- Body-side half of a toy robot's right upper arm. It joins shoulder and elbow, and closes against an outer half.
- Datum: shoulder axis at the peg's end face. Depth runs outward; "forward" is toward the hand with the arm level.
- Peg: a square key, 6.4 across and 1.8 long, whose flats are level when the arm points 35 degrees down. A 2.6 mm screw comes through it into the outer half's boss, which starts at depth 3.2.
- Outer half: meets this one at depth 3.2; wall 2.0. Under its raised trim, its outline there has four corners: 9.2 behind the axis at 9.5 above and at 9.2 below, 14.8 forward at 6.8 above, and 16.3 forward at 8.2 below. The two behind are rounded by 8.6, so the round end reaches 9.2 behind, 8.5 above and 8.9 below.
- Elbow: axis 10 forward, 1.2 down. The forearm starts at depth 3.35 and has a 6.6 bore; the outer half's pivot stub ends at 6.2 and takes a 2 mm screw from the body side.
- Loads: 0.34 N m about the shoulder; 67 N sideways at the hand, 40 from the shoulder.
- 100,000 a year.

Two screws must clamp this half, the peg and the outer half into one arm, so the shell is mostly a stiff plate, 3.2 thick, in moulded ABS.

A square socket, 6.55 across and 1.8 deep, takes the key at its 35 degree angle. It leaves a floor of 1.4, which the 2.6 screw clamps against the outer half's boss. Over the key's width, 0.34 N m is a couple of 0.34 / 0.0064 = 53 N. The sideways 67 N makes 2.7 N m at the shoulder, and must be tried on samples.

At the elbow a boss, 6.4 across and 3.0 high, forms the first half of the forearm's pivot and meets the outer stub. Its screw head is sunk in a well, with 1.5 of plastic under it.

A lip, 1.2 high, locates the outer half with 0.12 of play. It runs only round the shoulder end, because the forearm swings in front. Toward the hand the body-side face slants away, down to about 1.2 thick.

The part in CadQuery (millimetres):

```python
"""Right inner arm shell, with the arm level.

x = 0 is the robot's middle plane: the peg's end face lies at x = -41.5, and depth runs toward -x.
The shoulder axis is y = z = 0; forward is -y and up is +z.
"""

from math import cos, radians, tan
import cadquery as cq

BOSS_DRAFT = 0.6
LIP_H = 1.2  # lip between two half shells
CLEAR_D = 2.3
WELL_D = 4.3
WELL_FLOOR = 1.5
PEG_KEY = (6.4, 1.8)
PEG_SCREW_D = 2.6
ARM_X = 41.5
ARM_SPLIT_X = 44.7
ARM_WALL = 2.0
ARM_DRAFT = 5
ARM = [(-14.8, 6.8, 1.2), (-16.3, -8.2, 1.2), (9.2, -9.2, 8.6), (9.2, 9.5, 8.6)]
ARM_PITCH = 35
ELBOW, PIVOT_D, PIVOT_SPLIT_X = (-10, -1.2), 6.4, 47.7


def across(x):
    """A workplane across the arm at depth x, with y and z as its axes."""
    return cq.Workplane("YZ", origin=(-x, 0, 0))


def outline(x, grow=0.0):
    """The arm's closed outline at depth x, through corners (y, z, radius), set out by grow."""
    points = [cq.Vector(y, z) for y, z, _ in ARM]
    profile = across(x)
    for k, point in enumerate(points):
        before = (point - points[k - 1]).normalized()
        after = (points[(k + 1) % len(points)] - point).normalized()
        inward = (after - before).normalized()
        turn = before.getAngle(after)
        corner = point - inward * (grow / cos(turn / 2))
        r = max(ARM[k][2] + grow, 0.1)
        reach = r * tan(turn / 2)
        start, end = corner - before * reach, corner + after * reach
        middle = corner + inward * (r / cos(turn / 2) - r)
        profile = profile.lineTo(start.x, start.y) if k else profile.moveTo(start.x, start.y)
        profile = profile.threePointArc((middle.x, middle.y), (end.x, end.y))
    return profile.close()


def well(at, a, b):
    """A screw's clearance hole through the floor at a, and the well for its head out to b."""
    floor = a - WELL_FLOOR
    return (
        cq.Workplane("XY", origin=(0, *at))
        .polyline([
            (-a - 0.2, 0),
            (-a - 0.2, CLEAR_D / 2),
            (-floor, CLEAR_D / 2),
            (-floor, WELL_D / 2),
            (-b, WELL_D / 2 + (floor - b) * tan(radians(BOSS_DRAFT))),
            (-b, 0),
        ])
        .close()
        .revolve(360, (0, 0), (1, 0))
    )


key, key_l = PEG_KEY

narrowing = (ARM_SPLIT_X - ARM_X) * tan(radians(ARM_DRAFT))
shell = cq.Workplane(
    obj=cq.Solid.makeLoft([outline(ARM_SPLIT_X).val(), outline(ARM_X, -narrowing).val()], True)
)

relief = (
    cq.Workplane("XY")
    .polyline([(-ARM_X + 0.18, -4.4), (-ARM_X - 2.1, -17), (-ARM_X + 1, -17)])
    .close()
    .extrude(12, both=True)
)
shell = shell.cut(relief)

# lip
lip = (
    outline(ARM_SPLIT_X, -ARM_WALL - 0.12)
    .extrude(-LIP_H)
    .cut(outline(ARM_SPLIT_X, -ARM_WALL - 1.1).extrude(-2))
    .intersect(cq.Workplane("XY").box(10, 15.5, 24).translate((-45, 4.25, 0)))
)
shell = shell.union(lip)

pivot = across(PIVOT_SPLIT_X).center(*ELBOW).circle(PIVOT_D / 2).extrude(PIVOT_SPLIT_X - ARM_SPLIT_X)
shell = shell.union(pivot).cut(well(ELBOW, PIVOT_SPLIT_X, ARM_X))

peg_key = (
    across(ARM_X)
    .rect(key + 0.15, key + 0.15)
    .extrude(-key_l)
    .edges("|X").fillet(0.4)
    .rotate((0, 0, 0), (1, 0, 0), -ARM_PITCH)
)
peg_screw = across(ARM_X).circle((PEG_SCREW_D + 0.3) / 2).extrude(ARM_X - 46)

result = shell.cut(peg_key).cut(peg_screw)
```
